This part holds a round sensor board over the end of a motor's shaft. Datum: the flat seat on the rear shield, on the shaft axis, distances rearwards.

The shield has a 28 mm bore and three M2.5 threads at radius 20, at 90, 210 and 330 degrees. The board is 46 mm across and 1.6 thick, with 2.7 mm holes over those threads. Its underside must lie 5.0 from the datum and its centre within 0.3 mm of the axis. Chips hang under its middle, and a magnet holder 13 mm across turns below them.

A steel cup with a 52 mm inside later comes down over the whole. The air there reaches about 95 C. Plan for 30,000 a year.

Two fits decide the centring. A collar of 27.85 mm enters the shield's bore, and a rim surrounds the board with about 0.15 mm of play on the radius. Together they let the board stand at most 0.23 mm off the axis.

The part is a shallow dish in PBT-GF30, which bears the heat and insulates the board's underside. Its floor is 1.5 mm thick with a 25 mm opening, so the magnet holder turns freely and the chips have room.

Three posts rise to 5 mm and set the board's height. The M2.5 screws pass through board and posts into the shield, so one set of screws holds both. The rim reaches level with the board's top and is 49.4 mm across at its foot, which leaves 1.3 mm to the cup. Rim, posts and screw holes taper for a straight pull.

The part in CadQuery (millimetres):

```python
"""Encoder carrier. Its collar sits in the shield's bore and its rim centres the board; z = 0 lies on the shield."""

import math
import cadquery as cq

HOUSING_L = 85
SHIELD_T = 5
BODY_END = HOUSING_L + SHIELD_T
SHOULDER_D = 28  # the rear shield's bore, which the collar enters
BOSS_R = 20
DECK_H = 1.5
DECK_Z = BODY_END + DECK_H
ENCODER_BOARD_D = 46
ENCODER_BOARD_Z = 96.5
BOARD_T = 1.6
ENCODER_ANGLES = (90, 210, 330)
CARRIER_WALL = 1.5
METRIC = {2: (0.4, 1.6, 2.4), 2.5: (0.45, 2.05, 2.9), 3: (0.5, 2.5, 3.4), 6: (1, 5, 6.6)}


def polar(radius, angle):
    return radius * math.cos(math.radians(angle)), radius * math.sin(math.radians(angle))


seat, rim, wall = ENCODER_BOARD_Z - DECK_Z, ENCODER_BOARD_D / 2 + 0.1, CARRIER_WALL
collar = SHOULDER_D / 2 - 0.075
boss = cq.Solid.makeCone(3.4, 3.3, seat - wall)
bore = cq.Solid.makeCone(METRIC[2.5][2] / 2, METRIC[2.5][2] / 2 + 0.1, seat)
boss_points = [polar(BOSS_R, a) for a in ENCODER_ANGLES]

carrier = (
    cq.Workplane("XZ")
    .polyline([(collar - wall, -wall), (collar - 0.3, -wall), (collar, 0.3 - wall), (collar, 0), (rim + wall + 0.1, 0),
               (rim + wall - 0.05, seat + BOARD_T), (rim + 0.1, seat + BOARD_T), (rim - 0.05, wall), (collar - wall + 0.1, wall)])
    .close()
    .revolve(360, (0, 0, 0), (0, 1, 0))
    .edges(cq.selectors.RadiusNthSelector(4))  # the foot of the rim, inside
    .fillet(0.5)
)
carrier = carrier.union(
    cq.Workplane("XY", origin=(0, 0, wall)).pushPoints(boss_points).eachpoint(lambda loc: boss.moved(loc), True)
)
carrier = carrier.cut(
    cq.Workplane("XY").pushPoints(boss_points).eachpoint(lambda loc: bore.moved(loc), True)
)

result = carrier
```
